Twelve M10 socket screws hold a robot's arm to its shoulder reducer, and this cap hides them from coolant and swarf. Their heads, 16 mm across and 10 mm high, stand on a 96 mm circle on a flat floor. The floor lies in a round recess 123 mm across and 12 mm deep. An M6 thread in the floor's centre is free to hold the cap; that hole is also the reducer's grease outlet, so the cap comes off at each regreasing. It carries no load. 400 a year.

A round cover with no load, needed 400 times a year, doesn't repay a mould. It is turned as a disc from 6061 aluminium, with a ring-shaped room for the screw heads.

The cap is 122 mm across, 0.5 mm clear of the recess all round. It is 13 mm high with a 2.5 mm top, which leaves 0.5 mm over the heads, and stands 1 mm proud of the recess. The 2.5 mm rim clears the heads by the same amount.

One countersunk M6 screw holds it. An 18 mm post round the screw reaches down to the floor, so tightening presses metal on metal and doesn't dish the thin top.

The post takes the screw's force and the rim only touches the floor, so coolant could creep under a dry rim to the heads. Each time the cap goes on, the rim's foot gets a fresh bead of non-setting sealing compound. The screw also plugs the grease outlet: it goes in with thread locker, which seals its thread and is renewed at each fitting, after screw and thread are degreased. Coolant could still run down past its head and creep out under the post, so the underside of the head gets the compound too.

CAD program (FreeCAD, mm):

```python
"""Shoulder hub cap. Its rim's foot and its screw's head are bedded in sealing compound that is left undrawn."""

import FreeCAD as App
import Part
from FreeCAD import Vector

CLEAR = {3: 3.4, 4: 4.5, 5: 5.5, 6: 6.6, 8: 9, 10: 11}
SUNK_HEADS = {4: (8.96, 2.5), 6: (13.44, 4)}  # ISO 10642: head, key
HUB_CAPS = {2: (122, 13), 3: (86, 12)}  # diameter, height


def chamfered(profile, breaks):
    """A profile with a 45 degree break of the given size at the numbered corners."""
    out = []
    for k, corner in enumerate(profile):
        if k in breaks:
            p = Vector(*corner, 0)
            for q in (profile[k - 1], profile[(k + 1) % len(profile)]):
                point = p + (Vector(*q, 0) - p).normalize() * breaks[k]
                out.append((point.x, point.y))
        else:
            out.append(corner)
    return out


def lathe_part(profile):
    points = [Vector(r, 0, z) for r, z in profile]
    face = Part.Face(Part.makePolygon(points + points[:1]))
    return face.revolve(Vector(0, 0, 0), Vector(0, 0, 1), 360)


SINK = (SUNK_HEADS[6][0] - CLEAR[6]) / 2
HUB_CAP_WALL, HUB_CAP_POST = 2.5, 18


def hub_cap_profile(axis):
    r, height = HUB_CAPS[axis][0] / 2, HUB_CAPS[axis][1]
    inner = height - HUB_CAP_WALL
    return chamfered([
        (CLEAR[6] / 2, 0),
        (HUB_CAP_POST / 2, 0),
        (HUB_CAP_POST / 2, inner),
        (r - HUB_CAP_WALL, inner),
        (r - HUB_CAP_WALL, 0),
        (r, 0),
        (r, height),
        (CLEAR[6] / 2, height),
    ], {6: 1.5, 7: SINK})


result = lathe_part(hub_cap_profile(2))
Part.show(result)
```
